- Stands on the foot plate of a grab pole, inside the pole's lower end. It keeps the pole centred and holds a cross pin that stops the pole turning.
- Heights are from the plate's top face.
- Plate: 6 mm thick, with a 33.9 mm centre hole. Nothing may stick out below it.
- Pole: 34.1 mm bore, standing on the plate, open above.
- Cross pin: 10 mm diameter, its axis 13 mm up, passing through the post's axis.
- Load: 90 N m of torque from the pin into the plate. The jack's thrust goes through the pole instead.
- The pole must stay on the post if the jack works loose.
- Indoors; 30,000 a year.

This piece is a plug that takes torque, so a length of drawn tube does the job: 33.7 x 3.2 mm in S355, within 0.1 mm on the outside, sawn and drilled once. It slides into the 34.1 mm bore with 0.4 mm of play. Ordinary 33.7 mm pipe won't do: it may be 0.5 mm oversize, and then it enters neither the bore nor the plate's 33.9 mm hole.

The pin passes 90 N m to two walls 30.5 mm apart, or 2,950 N each. On 3.2 mm of wall and a 10 mm pin that is a bearing stress of 92 MPa.

The post is 62 mm long. It enters the plate by 3 mm only, and the other 3 mm of the hole is left for a weld from below, so the bead stays within the plate. The remaining 59 mm stands in the pole and keeps it captive if the thrust is lost.

The cross hole is 10.1 mm, 16 mm from the lower end, which puts the pin 13 mm above the plate. The 0.1 mm lets the pin slide in before it is welded.

The model, in FreeCAD:

```python
"""Base post.

z = 0 is its lower end, 3 mm below the plate's top face.
POST_Z and POLE_Z are heights above the floor, on which the plate lies with a 3 mm pad between.
"""

import FreeCAD as App
import Part
from FreeCAD import Vector

INNER_D = 33.7  # everything that goes inside a pole tube
POST_WALL = 3.2
BASE_T = 6
FLOOR_PAD_T = 3
POST_L = 62
POST_Z = 6  # the post's lower end, 3 mm above the plate's underside to leave room for the weld
WELD_PLAY = 0.2  # in a hole that takes a welded piece
KEY_D = 10
KEY_UP = 13
POLE_Z = FLOOR_PAD_T + BASE_T


def tube(d, wall, length):
    """A cut length of round tube, standing on z = 0."""
    return Part.makeCylinder(d / 2, length).cut(Part.makeCylinder(d / 2 - wall, length))


key_hole = Part.makeCylinder(
    (KEY_D + WELD_PLAY / 2) / 2,
    2 * INNER_D,
    Vector(0, -INNER_D, POLE_Z + KEY_UP - POST_Z),
    Vector(0, 1, 0),
)

post = tube(INNER_D, POST_WALL, POST_L).cut(key_hole)

result = post
Part.show(result)
```
